We need the plate that carries a servo motor on a cast gear case. Put the gear axis at x = 0, y = 0 and the case face at z = 0.

- The motor's pinion, 37.5 mm over its teeth, runs at x = 61.25 with 0.06 mm of backlash. It goes in together with the motor.
- The motor's flange, 80 mm square, seats at z = 16. It has a 70 mm spigot, 3 mm high, and four 6.6 mm holes on a 90 mm circle.
- Oil fills a 95 mm bore round the gear and a 44 mm bore round the pinion. The casting can be drilled outside them.
- At one of the plate's two places a sheet hood is held by M6 screws from both sides, at x = 48 and 78, z = 8. Its inner faces stand at x = 110.3 and y = ±58.3.
- At the other end, room stops at x = −59.
- At the place with the hood, the case tilts past a fixed bearing support, which stands at z = 17 and passes over the plate as far as x = 10.

The motor weighs 3.2 kg, and its 3.2 Nm brake puts 3.2 / 0.0175 = 183 N on the teeth. We build 600 a year.

The plate must hold the pinion at its centre distance and keep the oil in. It is milled from C45, tumbled and blackened.

Six M6 screws in 6.6 mm holes would let it shift 0.3 mm, which opens the teeth by 0.3 × 2 × tan 20° = 0.22 mm. Two 8 mm dowels at x = 61.25, y = ±47 therefore locate it. One enters a round hole. The other enters a slot 1 mm longer in y, which forgives an error in their spacing but still fixes x.

The 40 mm hole passes the pinion with 1.25 mm all round. The motor's recess is 4.6 mm deep, so the spigot leaves 1.6 mm for a 2 mm O-ring, a squeeze of 20%. The motor has its own shaft seal, and liquid gasket seals the plate to the case.

Two of the motor's threads lie over the gear bore. All four are blind, drilled 13 mm deep in 16 mm, so no oil gets out along them. The mounting screws stand outside both the oil bores and the motor's flange, with their heads sunk.

The part in CadQuery (millimetres):

```python
"""Motor plate."""

from math import cos, radians, sin
import cadquery as cq

FIT = 0.04
G18, G14 = 9.73, 13.16  # ISO 228 G1/8 and G1/4
PITCH = {5: 0.8, 6: 1, 8: 1.25, 10: 1.5, G18: 0.907, G14: 1.337}
CORE = {5: 4.2, 6: 5, 8: 6.8, 10: 8.5, G18: 8.8, G14: 11.8}
CLEAR, SINK = {5: 5.5, 6: 6.6, 8: 9, 10: 11}, {5: (10, 5.5), 6: (11, 6.5), 10: (18, 11)}
PIN_D = 8
PIN_IN = 11
PIN_FLOAT = 1  # the second dowel stands in a slot, this much longer, that points at the first
MODULE = 1.25
GEAR_TEETH = 70
PINION_TEETH = 28
MOTOR_OFFSET = MODULE * (GEAR_TEETH + PINION_TEETH) / 2
MOUNT_X, MOUNT_W, MOUNT_T, MOUNT_HOLE, MOUNT_RECESS, MOUNT_TAP = (-57, 110), 116, 16, 40, 4.6, 10
MOUNT_SCREWS, MOUNT_PINS = [(x, y) for x in (-47, 26, 100) for y in (-49, 49)], [(MOTOR_OFFSET, y) for y in (-47, 47)]
MOTOR_SPIGOT = 70
BEND_R = 2
HOOD_SCREWS = (48, 78)


def polar(r, angle):
    return r * cos(radians(angle)), r * sin(radians(angle))


def circle_of(d, count, start=0):
    return [polar(d / 2, start + 360 * i / count) for i in range(count)]


MOTOR_SCREWS = circle_of(90, 4, 45)


def core_depth(d, depth):
    return depth + 3 * PITCH[d]


def tap(body, plane, points, d, depth):
    return (
        body.copyWorkplane(cq.Workplane(plane))
        .pushPoints(points)
        .hole(d, depth)
        .pushPoints(points)
        .hole(CORE[d], core_depth(d, depth))
    )


seat = cq.Plane(origin=(MOTOR_OFFSET, 0, MOUNT_T))
plate = (
    cq.Workplane("XY", origin=(sum(MOUNT_X) / 2, 0, 0))
    .rect(MOUNT_X[1] - MOUNT_X[0], MOUNT_W)
    .extrude(MOUNT_T)
    .edges("|Z")
    .fillet(BEND_R)
    .copyWorkplane(cq.Workplane(seat))
    .pushPoints([(0, 0)])
    .cboreHole(MOUNT_HOLE, MOTOR_SPIGOT, MOUNT_RECESS)
)

# blind, as the gear case behind holds oil
plate = tap(plate, seat, MOTOR_SCREWS, 6, MOUNT_TAP)
for s in (-1, 1):
    side = cq.Plane(origin=(0, s * MOUNT_W / 2, MOUNT_T / 2), xDir=(1, 0, 0), normal=(0, s, 0))
    plate = tap(plate, side, [(x, 0) for x in HOOD_SCREWS], 6, MOUNT_TAP)

plate = (
    plate.copyWorkplane(cq.Workplane("XY", origin=(0, 0, MOUNT_T)))
    .pushPoints(MOUNT_SCREWS)
    .cboreHole(CLEAR[6], *SINK[6])
)

# the dowels set the gears' centre distance
dowel_hole = cq.Workplane("XY").pushPoints(MOUNT_PINS[:1]).circle(PIN_D / 2).extrude(PIN_IN + 1)
dowel_slot = (
    cq.Workplane("XY")
    .pushPoints(MOUNT_PINS[1:])
    .slot2D(PIN_D + PIN_FLOAT, PIN_D + FIT / 2, 90)
    .extrude(PIN_IN + 1)
)

result = plate.cut(dowel_hole).cut(dowel_slot)
```
